The torch of a welding robot bolts to this piece, the last one of the arm. Datum: the reducer's output face, z outward, angles from x.

- Reducer: six M3 threads on 63 mm from 0°, 4 mm dowel hole on 63 mm at 15°. A 46 mm cable sleeve stands out 3 mm; an O-ring round it, 50 x 1.5 mm, must be pressed flat to z = 0.
- Housing: a lip seal of 72 mm bore runs on our piece from z = 1 to 5.
- Torch adapter: seats at z = 9, with a recess of 55 x 3.5 mm, six M4 screws on 63 mm from 30°, and the same dowel.
- A 3 mm gauge blade marks zero at 105°, above z = 5.

Keep 44 mm clear for the cable. Peak loads: 22 Nm turning, 43 Nm tilting. Spatter and dust. 1,500 a year.

Everything here is concentric, and a seal runs on the rim, so the flange is turned from steel C45, then drilled, tapped and blackened. Turning alone would leave the rim unfit for the seal: its fine spiral can carry grease out, and dust wears soft C45. So before the holes are drilled, the rim is induction-hardened from z = 0 to 5, about 1 mm deep and, because of the dust, to at least 55 HRC, then plunge ground to 72 mm and Ra 0.2 to 0.8 µm. The holes and their counterbores stay at least 36 - 31.5 - 3 = 1.5 mm inside the rim, so the drills meet soft steel.

The disc is 72 mm across for the seal and 9 mm thick. A 3 mm pilot of 55 mm centres the adapter, and the 44 mm bore opens to 46 mm at the back for the cable sleeve. The flat ring outside that recess presses the O-ring.

Both sets of six screws share the 63 mm circle, 30° apart, because only 8.5 mm of width remain between pilot and rim. The M3 heads are sunk 4 mm so that the adapter lies flat; the M4 threads use the full 9 mm. Turning puts 22 / 0.0315 = 700 N on six screws together.

One reamed hole takes the dowel that clocks the torch. The gauge notch is cut only from z = 6 up, clear of the seal's track.

The model, in FreeCAD:

```python
"""Tool flange."""

import math
import FreeCAD as App
import Part
from FreeCAD import Vector

SLIP = 0.04


def at_angles(d, angles, centre=(0, 0)):
    return [(centre[0] + d / 2 * math.cos(math.radians(a)), centre[1] + d / 2 * math.sin(math.radians(a))) for a in angles]


def circle_of(d, count, start=0.0, centre=(0, 0)):
    return at_angles(d, [start + 360 * k / count for k in range(count)], centre)


def rods(centres, d, start, end):
    """Round bosses or holes along Z."""
    return [Part.makeCylinder(d / 2, end - start, Vector(x, y, start)) for x, y in centres]


def lathe(profile):
    """Revolves (diameter, z) points about Z."""
    points = [Vector(d / 2, 0, z) for d, z in profile]
    face = Part.Face(Part.makePolygon(points + points[:1]))
    return face.revolve(Vector(0, 0, 0), Vector(0, 0, 1), 360)


def steps(start, *lengths):
    """A stepped profile from z = start: each (diameter, z) holds up to that z."""
    ends = [start] + [z for _, z in lengths]
    return [p for (d, z), before in zip(lengths, ends) for p in ((d, before), (d, z))]


def turned(outside, inside, edge=0.5):
    """The outer and the inner profile of a turned piece from z = 0, with a lead-in chamfer at each end."""
    def broken(points, way):
        (d0, z0), (d1, z1) = points[0], points[-1]
        return [(d0 + way * 2 * edge, z0), (d0, z0 + edge), *points[1:-1], (d1, z1 - edge), (d1 + way * 2 * edge, z1)]

    return broken(steps(0, *outside), -1) + broken(steps(0, *inside), 1)[::-1]


def slot(floor, ends, width, height):
    """A round-ended slot between two centres."""
    a, b = [Vector(x, y, floor) for x, y in ends]
    way = (b - a).normalize() * (width / 2)
    side = Vector(-way.y, way.x, 0)
    wire = Part.Wire([
        Part.Arc(a + side, a - way, a - side).toShape(),
        Part.LineSegment(a - side, b - side).toShape(),
        Part.Arc(b - side, b + way, b + side).toShape(),
        Part.LineSegment(b + side, a + side).toShape(),
    ])
    return Part.Face(wire).extrude(Vector(0, 0, height))


ZERO_BLADE = 3
J6_ZERO = 105
FLANGE_SCREWS = circle_of(63, 6)
TOOL_SCREWS = circle_of(63, 6, 30)
TOOL_DOWEL = at_angles(63, [15])
DOWEL_D = 4

# Before drilling, the seal's track on the rim, z = 0 to 5, is hardened by induction to 55 HRC or more and plunge ground to Ra 0.2 to 0.8
TOOL_FLANGE = turned([(72, 9), (55 - 2 * SLIP, 12)], [(46, 3.5), (44, 12)])  # pilot 55, six M4

piece = lathe(TOOL_FLANGE)
piece = piece.cut(rods(FLANGE_SCREWS, 3.4, 0, 9))  # screws
piece = piece.cut(rods(FLANGE_SCREWS, 6, 5, 9))  # screw heads
piece = piece.cut(rods(TOOL_SCREWS, 4, 0, 9))  # tool screws
piece = piece.cut(rods(TOOL_DOWEL, DOWEL_D, 0, 9))  # dowel
piece = piece.cut(slot(6, at_angles(70, [J6_ZERO]) + at_angles(76, [J6_ZERO]), ZERO_BLADE, 3))  # J6 zero notch

result = piece.removeSplitter()
Part.show(result)
```
